- Shields a robot's main circuit board from dust and drips from above.
- Datum: the board's top face; x forward and y sideways from the robot's centre.
- Board: x 58 to 140, y ±100, front corners stepped back, rear edge cut in by 6 mm over y ±18; 1.6 mm thick, on four bosses at x 106, y ±60 and x 72, y ±83, for 2.9 mm screws. It needs holding down there.
- Tallest part on it: the battery's socket, 5.2 mm. Sockets open at the board's edges, except the battery's and its thermistor's, which open toward a slot for their leads at x 90, y 30. The thermistor's begins at y 13.4.
- A key board, 63 × 25 mm, centred at x 118, y 0, hangs 7.2 mm up, with a plug and lead beneath.
- Deck above: 10.9 mm up, closed but for a gap round the key, over the key board. Leads cross below it.
- Currents up to 12 A: the material must not feed a fire.
- 30,000 a year.

Drips come from above, and every edge of the board has sockets. So the cover is a roof without walls: a 2 mm plate with the board's outline, 5.4 mm above it. That clears the battery's socket by 0.2 mm and leaves 3.5 mm under the deck for leads.

Four cups reach down from the plate to the board. The screws pass through their 2 mm floors, so they clamp cover and board together, and the board needs no fixings of its own. The screw heads sit sunk in the cups, out of the leads' way.

A notch in the front edge, 64 mm deep and 29 mm wide, lets the key board and its plug hang through, with extra room toward the rear for the lead to bend. Polycarbonate that is V0 at 1 mm, the tray's thickness, insulates and puts itself out if the board burns. Sheet metal would need insulation over live sockets.

Drips come in just there, round the key. A bare notch would let water that runs off the key board fall onto the main board, as it is open by 2 mm on each side of the key board and 10.5 mm behind it. So a tray hangs under the notch: a 1 mm floor 0.4 mm above the board, with 1 mm walls up to the plate at the sides and rear, open at the front and reaching 3 mm past the board's edge. A rib under its front end reaches 1 mm below the board, so that drops fall there and don't creep back into the 0.4 mm gap. The key board's plug ends 2.4 mm above the board, so it clears the tray's floor by 1 mm.

The tray asks two things of the main board's designer. The board must carry no parts under it, from x 75 to the front edge and over y ±15.5. And the thermistor's socket must move 3 mm outward, to begin at y 16.4, 0.9 mm from the tray's wall; at y 13.4 it would hold the tray up.

CAD program (FreeCAD, mm):

```python
"""Board cover. Keeps dust and water off the main board, with a tray under the key board's notch; its four cups hold the board down.
Here x points to the rear, so forward is -x, and z counts from the ground: the board's top face is at z = 61.6."""

import math

import FreeCAD as App
import Part
from FreeCAD import Vector

SIDES = (-1, 1)
DRAFT = 1
CLEAR_D = 3.2
KEY_X = -118
KEY_SCREW_X = 28
PLATE = 2
BOARD_Z = 60
BOARD_T = 1.6
BOARD_SPOTS = [(-106, 60), (-72, 83)]
BOARD_COVER_Z = 67
BOARD_OUTLINE = [(-64, 18), (-58, 18), (-58, 100), (-114, 100), (-114, 48), (-140, 48)]  # its right half
KEY_TRAY_X, KEY_TRAY_GAP, KEY_TRAY_T = -143, 0.4, 1  # front end, 3 past the board's edge; height above the board; floor and walls


def paired(spots):
    return [(x, s * y) for x, y in spots for s in SIDES]


def outline(points, z):
    corners = [Vector(x, y, z) for x, y in points]
    return Part.makePolygon(corners + corners[:1])


def rect(x0, x1, y0, y1, z):
    return outline([(x0, y0), (x1, y0), (x1, y1), (x0, y1)], z)


def inset(z0, z1):
    """How far the draft moves a wall inward from z0 to z1."""
    return abs(z1 - z0) * math.tan(math.radians(DRAFT))


def post(at, d, z0, z1):
    """A round post drawn from z0 down to z1, getting smaller toward z1."""
    return Part.makeCone(d / 2, d / 2 - inset(z0, z1), z0 - z1, Vector(*at, z0), Vector(0, 0, -1))


BOARD_SCREWS = paired(BOARD_SPOTS)


def board_outline():
    return [(x, y) for x, y in BOARD_OUTLINE] + [(x, -y) for x, y in BOARD_OUTLINE[::-1]]


def key_notch(front, z, grow=0):
    """The way for the key board and its plug, with a straight front end and round rear corners."""
    rear = KEY_X + 4 + KEY_SCREW_X + 10 + grow
    side = 29 / 2 + grow
    r = 3 + grow
    x, y = rear - r, side - r  # centre of the corner's arc
    m = r * math.sqrt(0.5)
    a, b = Vector(front, -side, z), Vector(x, -side, z)
    c, d = Vector(rear, -y, z), Vector(rear, y, z)
    e, f = Vector(x, side, z), Vector(front, side, z)
    curves = [
        Part.LineSegment(a, b),
        Part.Arc(b, Vector(x + m, -y - m, z), c),
        Part.LineSegment(c, d),
        Part.Arc(d, Vector(x + m, y + m, z), e),
        Part.LineSegment(e, f),
        Part.LineSegment(f, a),
    ]
    return Part.Wire([curve.toShape() for curve in curves])


top, foot = BOARD_COVER_Z + PLATE, BOARD_Z + BOARD_T
tray_foot = foot + KEY_TRAY_GAP

plate = Part.Face(outline(board_outline(), BOARD_COVER_Z)).extrude(Vector(0, 0, PLATE))
plate = plate.makeFillet(1, [e for e in plate.Edges if e.BoundBox.ZLength > PLATE / 2])

# The notch, and under it the tray, which is open at the front
i = inset(BOARD_COVER_Z, tray_foot)
tray = Part.makeLoft([
    key_notch(KEY_TRAY_X, BOARD_COVER_Z, KEY_TRAY_T),
    key_notch(KEY_TRAY_X + i, tray_foot, KEY_TRAY_T - i),
], True, True)
notch_foot = tray_foot + KEY_TRAY_T
notch = Part.makeLoft([
    key_notch(KEY_TRAY_X - 9, top),
    key_notch(KEY_TRAY_X - 9, notch_foot, -inset(top, notch_foot)),
], True, True)
cover = plate.fuse(tray).cut(notch)

# drops fall from this rib, clear of the board
i = inset(tray_foot, BOARD_Z - 1)
rib = Part.makeLoft([
    rect(KEY_TRAY_X + 0.5, KEY_TRAY_X + 1.5, -15, 15, tray_foot),
    rect(KEY_TRAY_X + 0.5 + i, KEY_TRAY_X + 1.5 - i, -15 + i, 15 - i, BOARD_Z - 1),
], True, True)

cover = cover.multiFuse([rib] + [post(at, 9.2, BOARD_COVER_Z, foot) for at in BOARD_SCREWS])
for at in BOARD_SCREWS:
    cover = cover.cut(post(at, 6.4, top, foot + PLATE))
    cover = cover.cut(Part.makeCylinder(CLEAR_D / 2, PLATE, Vector(*at, foot)))

result = cover.removeSplitter()
Part.show(result)
```
